Design the middle body of a stepper motor, 6,000 a year. It holds the stator, aligns both end shields and, together with them and the rear cover, sheds 110 W into 40 °C air, reaching 90 °C itself. Depths run from its front end; angles from +x, seen from the front.

- Stator: steel stack, 102.1 to 102.122 mm across, inserted from the front to lie from 9 to 173 mm. It passes on 20 N m. A 3 mm square key stands 1.5 mm proud of it at 125°.
- Front shield: 102.99 mm spigot, 3.5 mm long, then a 101.5 mm nose to 8.5 mm.
- Rear shield: seats at 180 mm, with a 100.99 mm spigot, 3.5 mm long.
- Each shield brings four M5 screws on a 113 mm circle at 60, 150, 240 and 330°, reaching in 11 mm in front and 12 mm behind.
- M8 bolts with 13 mm heads pass the four corners on a 132 mm circle.

Room is 125 mm square. A shorter version will follow.

One section along the whole length, fins, and a shorter version to come: that is an extrusion in 6063-T6, sawn to 180 mm and bored.

The bore steps down from 103 to 102 to 101 mm, so the stack slides in from the front and stops on a shoulder 173 mm deep. The stator seat is 0.1 to 0.144 mm smaller than the stack. At 90 °C the loosest pair keeps 0.021 mm, and the 2.5 mm wall still holds about 280 N m against the 20 N m asked. The key's groove has 0.15 mm of play a side, since it only guides.

Each side carries fifteen fins, about 1.6 mm thick, inside 110 mm. The corners keep to a 55 mm radius, 4.5 mm clear of the M8 heads. M5 threads run 14 mm deep from both ends. The groove above each leaves only about 1.1 mm of wall, which is the thin spot of this section.

The part in CadQuery (millimetres):

```python
"""Housing. z = 0 is the front end."""

import math
import cadquery as cq

FRAME = 110
BLOCK = 70  # width of each finned side
CORNER_R = 55  # the recessed corners, which let the mounting bolts in
LEAD_IN = 0.5
FRONT_LENGTH = 20
CASE_SCREW_R, CASE_SCREW_ANGLE = 56.5, 60
CASE_SCREW_D = 5
HOUSING_LENGTH = 180
SHELL_R = 53.5
FIN_W, FIN_PITCH = 1.6, 5.5
FINS_A_SIDE = 4  # over the round shell, each side of the middle fin
BOSS_GROOVES = 3  # over the screw bosses
BOSS_FIN_PITCH, BOSS_GROOVE_DEPTH = 4, 2.5
FLUTES, FLUTE_MIDDLE = 4, 49
FLUTE_D, FLUTE_PITCH = 1.2, 2
CORNER_FLUTE_D, CORNER_FLUTE_ANGLE = 1.4, 2.75
PROFILE_R = 0.4
STATOR_SEAT_D = 102
FRONT_SEAT_D, REAR_SEAT_D = 103, 101  # H6, finished true to the stator's bore after the stator is shrunk in
FRONT_SEAT_DEPTH = 5
SEAT_RELIEF_D, SEAT_RELIEF_W = 102.6, 3  # run-out for the hone
STATOR_KEY_W, STATOR_KEY_ANGLE = 3, 125  # DIN 6880 square: clocks the stator as it goes in
KEY_GROOVE_PLAY = 0.3
CASE_TAP_DEPTH = 14
CASE_DRILL_D, CASE_DRILL_DEPTH = 4.2, 17
WAIST_R = 50.5
STACK_LENGTH, STACK_FRONT_Z = 164, -29  # z from the motor's mounting face, FRONT_LENGTH ahead of the housing's front end
STACK_REAR_Z = STACK_FRONT_Z - STACK_LENGTH


def polar(radius, angle):
    return radius * math.cos(math.radians(angle)), radius * math.sin(math.radians(angle))


def slope(angle):
    return math.tan(math.radians(angle))


FRONT_SCREWS = [polar(CASE_SCREW_R, CASE_SCREW_ANGLE + 90 * k) for k in range(4)]
STATOR_SEAT_DEPTH = -FRONT_LENGTH - STACK_REAR_Z


def half_section(*points):
    """A closed outline of (radius, z) for revolving."""
    return cq.Workplane("XZ").polyline(points).close()


def tap(d, tap_depth, drill_d, drill_depth):
    """A blind tapped hole under z = 0, ending in the drill's point."""
    return half_section((0, 0), (d / 2, 0), (d / 2, -tap_depth), (drill_d / 2, -tap_depth), (drill_d / 2, -drill_depth),
                        (0, -drill_depth - drill_d / 2 * slope(20))).revolve(360, (0, 0), (0, 1))


def rounded_bar(width, height, edge):
    return cq.Workplane().rect(width, height).extrude(-HOUSING_LENGTH).edges("|Z").fillet(edge)


def cross_outline(edge=0.8):
    """The housing's envelope: four sides and four round corners."""
    return (
        cq.Workplane().circle(CORNER_R).extrude(-HOUSING_LENGTH)
        .intersect(cq.Workplane().rect(2 * WAIST_R, 2 * WAIST_R).extrude(-HOUSING_LENGTH))
        .union(rounded_bar(FRAME, BLOCK, edge))
        .union(rounded_bar(BLOCK, FRAME, edge))
    )


def housing_profile():
    """The outside of the extrusion: fifteen fins a side, fluted flanks and fluted corners."""
    top = FRAME / 2
    boss_middle = FINS_A_SIDE * FIN_PITCH + BOSS_GROOVES * BOSS_FIN_PITCH / 2
    boss_grooves = [(side * boss_middle + (n - (BOSS_GROOVES - 1) / 2) * BOSS_FIN_PITCH, top)
                    for side in (-1, 1) for n in range(BOSS_GROOVES)]
    grooves = (
        cq.Workplane().center(0, top)
        .rarray(FIN_PITCH, 1, 2 * FINS_A_SIDE, 1)
        .rect(FIN_PITCH - FIN_W, 20)
        .extrude(-HOUSING_LENGTH)
        .cut(cq.Workplane().circle(SHELL_R).extrude(-HOUSING_LENGTH))
        .union(
            cq.Workplane().pushPoints(boss_grooves)
            .rect(BOSS_FIN_PITCH - FIN_W, 2 * BOSS_GROOVE_DEPTH)
            .extrude(-HOUSING_LENGTH)
        )
    )
    profile = cross_outline(edge=PROFILE_R)
    for k in range(4):
        profile = profile.cut(grooves.rotate((0, 0, 0), (0, 0, 1), 90 * k))
    profile = (
        profile.edges("|Z")
        .filter(lambda e: min(abs(e.Center().x), abs(e.Center().y)) < BLOCK / 2 - 1)
        .fillet(PROFILE_R)
    )

    along = [FLUTE_MIDDLE + (n - (FLUTES - 1) / 2) * FLUTE_PITCH for n in range(FLUTES)]
    flutes = [(i * a, j * BLOCK / 2) for a in along for i in (-1, 1) for j in (-1, 1)]
    flutes += [(y, x) for x, y in flutes]
    corner_flutes = [polar(CORNER_R, 45 + 90 * k + n * CORNER_FLUTE_ANGLE) for k in range(4) for n in (-1, 0, 1)]
    return (
        profile
        .cut(cq.Workplane().pushPoints(flutes).circle(FLUTE_D / 2).extrude(-HOUSING_LENGTH))
        .cut(cq.Workplane().pushPoints(corner_flutes).circle(CORNER_FLUTE_D / 2).extrude(-HOUSING_LENGTH))
    )


def key_groove():
    """Extruded in the bore, for the stator's key."""
    return (
        rounded_bar(STATOR_KEY_W + 2 * KEY_GROOVE_PLAY, STATOR_KEY_W + KEY_GROOVE_PLAY, PROFILE_R)
        .translate((STATOR_SEAT_D / 2, 0, 0))
        .rotate((0, 0, 0), (0, 0, 1), STATOR_KEY_ANGLE)
    )


front_r, seat_r, rear_r, relief_z = FRONT_SEAT_D / 2, STATOR_SEAT_D / 2, REAR_SEAT_D / 2, SEAT_RELIEF_W - STATOR_SEAT_DEPTH
bore = half_section((0, 0), (front_r + LEAD_IN, 0), (front_r, -LEAD_IN), (front_r, -FRONT_SEAT_DEPTH),
                    (seat_r, seat_r - front_r - FRONT_SEAT_DEPTH), (seat_r, relief_z), (SEAT_RELIEF_D / 2, relief_z),
                    (SEAT_RELIEF_D / 2, -STATOR_SEAT_DEPTH), (rear_r, -STATOR_SEAT_DEPTH),
                    (rear_r, LEAD_IN - HOUSING_LENGTH), (rear_r + LEAD_IN, -HOUSING_LENGTH),
                    (0, -HOUSING_LENGTH)).revolve(360, (0, 0), (0, 1))

front_tap = tap(CASE_SCREW_D, CASE_TAP_DEPTH, CASE_DRILL_D, CASE_DRILL_DEPTH)
rear_tap = front_tap.rotate((0, 0, 0), (1, 0, 0), 180).translate((0, 0, -HOUSING_LENGTH))

housing = housing_profile().cut(key_groove()).cut(bore)
for x, y in FRONT_SCREWS:
    housing = housing.cut(front_tap.translate((x, y, 0))).cut(rear_tap.translate((x, y, 0)))

result = housing
```
